Hides the screw or pin head on a monitor arm's steel fork. Datum: the pivot axis and the fork's mid-plane; "back" is the closed end.

1. The cheek to cover is 33 mm wide with a round nose, its faces 17.7 and 20.7 mm from the mid-plane. The fork's back is at 25 mm, with a 5 mm outer bend radius.
2. Heads on the cheek: up to 22 mm across and 7 mm high.
3. A bar swings between the cheeks: stay more than 15 mm from the mid-plane.
4. On some forks a screen plate turns 1.5 mm behind the back; on others a tube is welded there, up to 17 mm from the mid-plane.
5. At full tilt, 90°, the plate comes to rest on the cover: stay within 26.5 mm of the mid-plane, or 35 mm within 16 mm of the axis.
6. Fitted by hand; removable with a screwdriver, undamaged.
7. Indoors; 240,000 a year.

At 240,000 a year, a snap-on shell moulded in ABS needs no screws. The wall is 1.4 mm. The skirt is 36.2 mm wide and starts 15.5 mm from the mid-plane, just clear of the swinging bar. A 30 mm dome rises to 32.5 mm over the heads. The flat top around it is 26.5 mm from the mid-plane, where the plate stops at full tilt.

Two barbs catch under the cheek's edges by 0.35 mm a side, behind a lead-in of under 20°. They leave 0.3 mm for paint and tolerance. Ledges above the cheek, and a rib at the nose, keep the shell from sinking onto it.

At the back, a 26 mm wide hook reaches down behind the fork's bend and ends 17.2 mm from the mid-plane, above the welded tube. The shell stands only 1 mm behind the fork, so the screen plate turns freely. Slots beside the hook admit a screwdriver. They also let a mould slide in to form the undercuts.

The model, in FreeCAD:

```python
"""Fork cover. Shell with a domed cap, in the fork's coordinates; it snaps over the upper cheek and hooks behind the bend."""

import math

import FreeCAD as App
import Part
from FreeCAD import Vector

SLEEVE_L = 32
FLANGE_T = 1.5
BARREL = SLEEVE_L + 2 * FLANGE_T  # over its flanges
FORK_PLAY = 0.4
GAP = BARREL + FORK_PLAY
FORK_T, FORK_R, FORK_W, FORK_BACK = 3.04, 2, 33, 25  # the sheet is 11 gauge
CHEEK = GAP / 2 + FORK_T
COVER_W, COVER_BACK, COVER_LOW, COVER_TOP, COVER_EDGE = 36.2, 26, 15.5, 26.5, 2
DOME_D, DOME_RIM, DOME_TOP = 30, 29, 32.5
COVER_WALL, BARB, BARB_X, BARB_L, SNAP_PLAY = 1.4, 0.35, 5, 7, 0.3  # a barb has SNAP_PLAY for paint and tolerance
HOOK_W, HOOK_H, HOOK_PLAY = 26, 3.5, 0.2  # the part of the back wall that reaches behind the fork's bend
BARB_Z = GAP / 2 - SNAP_PLAY

X, Y, Z = Vector(1, 0, 0), Vector(0, 1, 0), Vector(0, 0, 1)
DRAFT = math.tan(math.radians(1))


def tongue(width, back, height, corner=0):
    """Drafted block with a round nose about the origin and a square end toward -x."""
    side = width / 2
    d = height * DRAFT
    low = Vector(0, 0, COVER_LOW)
    body = Part.makeWedge(-back, 0, -side, d - side, d - back, 0, height, side, side - d, 0)
    body = body.rotated(Vector(), X, 90).translated(low)
    if corner:
        for y, y_min, angle in ((side - corner, side - corner, 90), (corner - side, -side - 1, 180)):
            square = Part.makeBox(corner + 1, corner + 1, height + 2, Vector(-back - 1, y_min, COVER_LOW - 1))
            center = Vector(corner - back, y, COVER_LOW)
            rounded = Part.makeCone(corner, corner - d, height, center, Z, 90).rotated(center, Z, angle)
            body = body.cut(square).fuse(rounded)
    nose = Part.makeCone(side, side - d, height, low, Z, 180).rotated(low, Z, -90)
    return body.fuse(nose).removeSplitter()


def shell(inset):
    """Solid body with its dome, inset from the outside of the cover."""
    body = tongue(
        COVER_W - 2 * inset, COVER_BACK - inset, COVER_TOP - COVER_LOW - inset, 0 if inset else 1.5
    )
    top_face = max(body.Faces, key=lambda f: f.CenterOfMass.z)
    body = body.makeFillet(COVER_EDGE - inset, top_face.Edges)

    r = DOME_D / 2 - inset
    top, rim = DOME_TOP - inset, DOME_RIM - inset * 0.7
    crown = (r**2 + (top - rim) ** 2) / (2 * (top - rim))  # radius of the dome
    middle = Vector(r / 2, 0, top - crown + math.sqrt(crown**2 - r**2 / 4))
    points = [Vector(0, 0, top), Vector(0, 0, CHEEK), Vector(r + 0.2, 0, CHEEK), Vector(r, 0, rim)]
    arc = Part.Arc(points[-1], middle, points[0]).toShape()
    profile = Part.Wire(Part.makePolygon(points).Edges + [arc])
    dome = Part.Face(profile).revolve(Vector(), Z, 360)
    dome = dome.makeFillet(0.8, [e for e in dome.Edges if abs(e.CenterOfMass.z - rim) < 1e-4])
    return body.fuse(dome).removeSplitter()


def outline(x, points):
    """Closed polygon through (y, z) points, across the x axis."""
    return Part.makePolygon([Vector(x, y, z) for y, z in points + points[:1]])


w, catch = COVER_WALL, FORK_W / 2 - BARB
inside = COVER_W / 2 - w
cover = shell(0).cut(shell(w))


def slots(grow):
    """Outline of the opening in the back wall, around the hook."""
    half = [
        (inside + 0.02 + grow, COVER_LOW - 1),
        (inside - 0.09 + grow, CHEEK + grow),
        (HOOK_W / 2 + 0.2 - grow, CHEEK + grow),
        (HOOK_W / 2 - grow, CHEEK - HOOK_H + grow),
    ]
    return half + [(-y, z) for y, z in reversed(half)]


# the back wall ends in the hook; a screwdriver fits the slots beside it
opening = Part.makeLoft(
    [outline(2 - COVER_BACK, slots(0)), outline(2 - COVER_BACK - 3, slots(3 * DRAFT))], True, True
)
cover = cover.cut(opening)

bend = Part.makeCylinder(
    FORK_R + FORK_T + HOOK_PLAY,
    HOOK_W + 1,
    Vector(FORK_R + FORK_T - FORK_BACK, -(HOOK_W + 1) / 2, GAP / 2 - FORK_R),
    Y,
)
cover = cover.cut(bend)

# a barb under each edge of the cheek, which draws it onto a ledge; the lead-in is under 20 degrees
side = COVER_W / 2 - w / 2
for points in (
    [(side, COVER_LOW), (inside, COVER_LOW), (catch, BARB_Z - 0.2), (catch, BARB_Z), (side, BARB_Z + 0.5)],
    [(side, CHEEK), (side, COVER_TOP - 1), (catch - 0.3, COVER_TOP - 1), (catch - 0.1, CHEEK)],
):
    barb = Part.Face(outline(-BARB_X, points)).extrude(Vector(-BARB_L, 0, 0))
    cover = cover.fuse(barb).fuse(barb.mirror(Vector(), Y))

# a rib on the cheek's nose
rib_h = COVER_TOP - 1 - CHEEK
d = rib_h * DRAFT
rib = Part.makeWedge(-1.5, 0, -0.6, d - 0.6, d - 1.5, 1.5, rib_h, 0.6, 0.6 - d, 1.5 - d)
rib = rib.rotated(Vector(), X, -90).translated(Vector(FORK_W / 2 - 0.5, 0, COVER_TOP - 1))
cover = cover.fuse(rib)

result = cover.removeSplitter()
Part.show(result)
```
